Distances run from the end face in the clevis.
- Job: carries the piston of a motorcycle shock damper, and holds an adjustable oil bypass inside.
- Clevis: M14 x 1.5 up to 20.5 mm, then a 7 mm lock nut. The end face bottoms in a 12.5 mm counterbore, 2.25 mm deep.
- Seal and guide bush, 14 mm, run between 44 and 133 mm.
- Piston stack: 12.1 mm hole, 25.1 mm long, clamped against a shoulder at 144.25 mm by a 12 mm high M12 x 1.25 nut at 33 Nm.
- Bypass needle: 4.8 mm, sealed near the clevis by a 4.8 x 1.9 O-ring.
- Bypass jet: M7 x 0.5, screwed into the piston end, reaching 15 mm in with a 5.95 mm pilot.
- Oil must enter the bypass within 8 mm before the shoulder.
- Oil at 85 bar; 9.4 kN of tension.
- 20,000 a year.

The rod must be hard outside, tough in its threads and hollow throughout. I choose quenched and tempered 42CrMo4 tube. It is turned, induction hardened on the running face, ground and chromed. That face is 13.96 mm, a running fit in the bush.

A 5 mm bore guides the needle. Over the last 46 mm it opens to 6 mm, which leaves 10 mm² around the needle for oil. A 2.5 mm cross hole through both walls, 3.5 mm before the shoulder, feeds it with 9.8 mm².

The needle's O-ring sits in an internal groove of 7.8 mm, 2 mm from the end, which squeezes its cord by a fifth.

A plain 12 mm nose, 3 mm long, enters the counterbore. The M14 thread runs to 31 mm, past the lock nut, without a neck.

The spigot is 40 mm long for stack and nut. The nut's torque gives about 33 / (0.2 × 0.012) = 13.8 kN. On 58 mm² at the thread's root that is 240 MPa.

CAD program (CadQuery, mm):

```python
"""Rod."""

import cadquery as cq

CYLINDER_X = 139
WIRE = 2.5
WIRE_Z = 9
ROD_D = 14
HOOP_L = 3
SEAL_WASHER_Z = 27
SEAL_WASHER = (15, 28, 2.5)
TOP_OUT_L = 8
SEAL_HEAD_X = CYLINDER_X + WIRE_Z + WIRE / 2 - HOOP_L
SHOULDER_X = SEAL_HEAD_X + SEAL_WASHER_Z + SEAL_WASHER[2] + TOP_OUT_L
SPIGOT_D = 12
SPIGOT_L = 40
ROD_X = 39.5
ROD_THREAD_L = 31
ROD_BORE = 5
ROD_FIT = ROD_D - 0.04
ROD_NOSE_D, ROD_NOSE_L = 12, 3  # it bottoms in the clevis, which fixes the needle's range
ROD_SHOULDER = SHOULDER_X - ROD_X
ROD_L = ROD_SHOULDER + SPIGOT_L
ROD_OUTSIDE = [
    (ROD_NOSE_D - 2 * 0.3, 0), (ROD_NOSE_D, 0.3), (ROD_NOSE_D, ROD_NOSE_L),
    (ROD_D, ROD_NOSE_L + 1), (ROD_D, ROD_THREAD_L), (ROD_FIT, ROD_THREAD_L),
    (ROD_FIT, ROD_SHOULDER - 0.1), (ROD_FIT - 0.2, ROD_SHOULDER), (SPIGOT_D, ROD_SHOULDER),
    (SPIGOT_D, ROD_L - 0.8), (SPIGOT_D - 2 * 0.8, ROD_L),
]
ROD_GROOVE = (7.8, 2, 4.5)
ROD_PORT_D, ROD_PORT_Z, JET_SEAT_D, JET_SEAT_L = 2.5, ROD_SHOULDER - 3.5, 6, 46
JET_THREAD_D = 7
JET_PITCH = 0.5
JET_TAPPED = 9.5


def turned(outline):
    """Revolves an outline of (diameter, z) about the z axis."""
    points = [(0, outline[0][1]), *[(d / 2, z) for d, z in outline], (0, outline[-1][1])]
    return cq.Workplane("XZ").polyline(points).close().revolve(360, (0, 0, 0), (0, 1, 0))


groove_d, groove_z0, groove_z1 = ROD_GROOVE
groove = cq.Workplane("XY", origin=(0, 0, groove_z0)).circle(groove_d / 2).extrude(groove_z1 - groove_z0)
port = cq.Workplane("YZ", origin=(0, 0, ROD_PORT_Z)).circle(ROD_PORT_D / 2).extrude(ROD_D, both=True)

result = (
    turned(ROD_OUTSIDE)
    .faces(">Z").workplane(origin=(0, 0, ROD_L)).hole(ROD_BORE)
    .faces(">Z").workplane(origin=(0, 0, ROD_L)).hole(JET_SEAT_D, JET_SEAT_L)
    .faces(">Z").workplane(origin=(0, 0, ROD_L)).hole(JET_THREAD_D - JET_PITCH, JET_TAPPED + 2 * JET_PITCH)
    .faces(">Z").workplane(origin=(0, 0, ROD_L)).hole(JET_THREAD_D, JET_TAPPED)
    .cut(groove)
    .cut(port)
)
```
